Eight of these parts in an outdoor 480 V cabinet, 3,200 a year, each clamp up to four cables, 9.5 to 25.4 mm bare, with about 11 kN apiece and pass 1,200 A to a flat tinned copper bar. The bar has four M12 bolt holes, 44.45 mm apart both ways; from the inner pair, cables arrive from the outboard side over the bolt heads, which with their washers stand 10 mm above their seat, the cable mouths must lie at least 11.5 mm inboard to leave bending room, and a transformer's body starts 53.5 mm inboard. Sideways from the middle, the same phase's transformer bar starts at 64 mm, and the next phase's at 88 mm, to which 25 mm of air is needed.

Cables must pass over the bolts before they are clamped, which gives an L: a flat tang with a tall block at its inboard end. At 3,200 a year an extrusion die is worth having, since milling the L from solid would cut away 56% of the block. The 6061-T6 section is sawn to width, drilled, tapped, and tinned to sit on copper.

- **Width:** four 27 mm ports at 30 mm pitch, with 3.5 mm outside them, make 124 mm. That clears the phase's own transformer bar by 2 mm and the next phase's by 26.
- **Height:** the tang is 12 mm thick, so bolt heads reach 22 mm; the ports start at 26.5.
- **Block:** it runs from 15 to 51 mm inboard, within both limits.
- **Clamping:** an M20 set screw per port, at 45 N m, presses with 45 / (0.2 × 0.02) = 11 kN and has 20.5 mm of thread. Each 3 mm wall between two ports carries about one screw's pull, 11,250 / (3 × 36) = 104 MPa.

The part in OpenSCAD (millimetres):

```openscad
// Lug.

$fn = 96;

NEMA_PITCH = 44.45;
NEMA_HOLE = 14.3;
LUG_CORNER = 0.8;

width = 124;
toe = 57;
heel = 15;
end = 51;
tang = 12;
height = 74;
ports = 4;
port = 27;
port_z = 40;
port_pitch = 30;
screw = 20;
hole = NEMA_HOLE;
bolts = [for (y = [0, -NEMA_PITCH], s = [-1, 1]) [s * NEMA_PITCH / 2, y]];

eps = 0.01;

module lug_section() {
    // round the outer corners, then the inner one
    offset(r = -LUG_CORNER) offset(delta = LUG_CORNER)
        offset(r = LUG_CORNER) offset(delta = -LUG_CORNER)
            polygon([[-toe, 0], [end, 0], [end, height], [heel, height], [heel, tang], [-toe, tang]]);
}

module lug_body() {
    difference() {
        rotate([90, 0, 90])
            linear_extrude(height = width, center = true)
                lug_section();

        for (p = bolts)
            translate([p[0], p[1], -eps])
                cylinder(d = hole, h = tang + 2 * eps);

        for (i = [0 : ports - 1])
            translate([(i - (ports - 1) / 2) * port_pitch, 0, 0]) {
                translate([0, end + eps, port_z])
                    rotate([90, 0, 0])
                        cylinder(d = port, h = end - heel + 2 * eps);
                translate([0, (heel + end) / 2, port_z])
                    cylinder(d = screw, h = height - port_z + eps);
            }
    }
}

lug_body();
```
